This pin joins a sliding plastic leg to the link that pushes it, and also runs in a visible guide slot.

- The leg is PLA, 12 mm wide and 6 thick. Its plastic should bear no more than 25 MPa on average.
- In front of the leg is a slot 4 mm wide. The room there ends 4.3 mm from the leg's front face.
- Behind the leg is the link's eye: 4.1 mm bore, 2.8 mm thick, starting 0.3 mm from the leg's rear face. Another link sweeps past 3.8 mm from that face.
- If a foot jams, the link pulls with 630 N across the pin.
- The pin must not turn or creep in the leg.
- 15 a year; dry rooms, greased.

The link's pull acts 1.7 mm behind the leg. A 4 mm journal then sees 630 × 1.7 / 6.28 = 170 MPa, which stainless 303 carries, and it turns well in small numbers.

A plain 4 mm pin through the whole leg would bear at 630 / (4 × 6) = 26 MPa, over the limit. So the middle is a barrel, 6 mm across and 5 long, which brings it to 21 MPa. It is knurled and 0.04 mm oversize, so it grips when pressed in from the rear, and its front shoulder stops on the last millimetre of the leg.

The head is 3.5 mm across, which leaves 0.25 mm a side in the slot, and stands 4 mm out of the leg. The journal stands out 3 mm, short of the passing link. Head and barrel are turned in one chucking, the journal in a second.

CAD program (build123d, mm):

```python
"""Guide pin. The head runs in the guide's slot, the barrel spreads the load in the spoke, the journal carries the link. Origin at the barrel's front."""

from build123d import *

GAP = 0.3  # chamfer on the pin's two ends and the barrel's front edge
SPOKE_T = 6
GUIDE_PIN_HEAD = (3.5, 4)
GUIDE_PIN_BARREL = (6, 5)  # knurled, and pressed into the spoke from the rear
GUIDE_PIN_TIGHT = 0.04
GUIDE_PIN_JOURNAL = (4, 3)  # carries the link
BOTTOM = (Align.CENTER, Align.CENTER, Align.MIN)
TOP = (Align.CENTER, Align.CENTER, Align.MAX)

with BuildPart() as pin:
    Cylinder(GUIDE_PIN_HEAD[0] / 2, GUIDE_PIN_HEAD[1] + SPOKE_T - GUIDE_PIN_BARREL[1], align=TOP)
    Cylinder((GUIDE_PIN_BARREL[0] + GUIDE_PIN_TIGHT) / 2, GUIDE_PIN_BARREL[1], align=BOTTOM)
    Cylinder(GUIDE_PIN_JOURNAL[0] / 2, GUIDE_PIN_BARREL[1] + GUIDE_PIN_JOURNAL[1], align=BOTTOM)
    ends = pin.edges().filter_by(GeomType.CIRCLE).group_by(Axis.Z)
    chamfer([*ends[0], ends[1].sort_by(SortBy.RADIUS)[-1], *ends[-1]], GAP)

result = pin.part
```
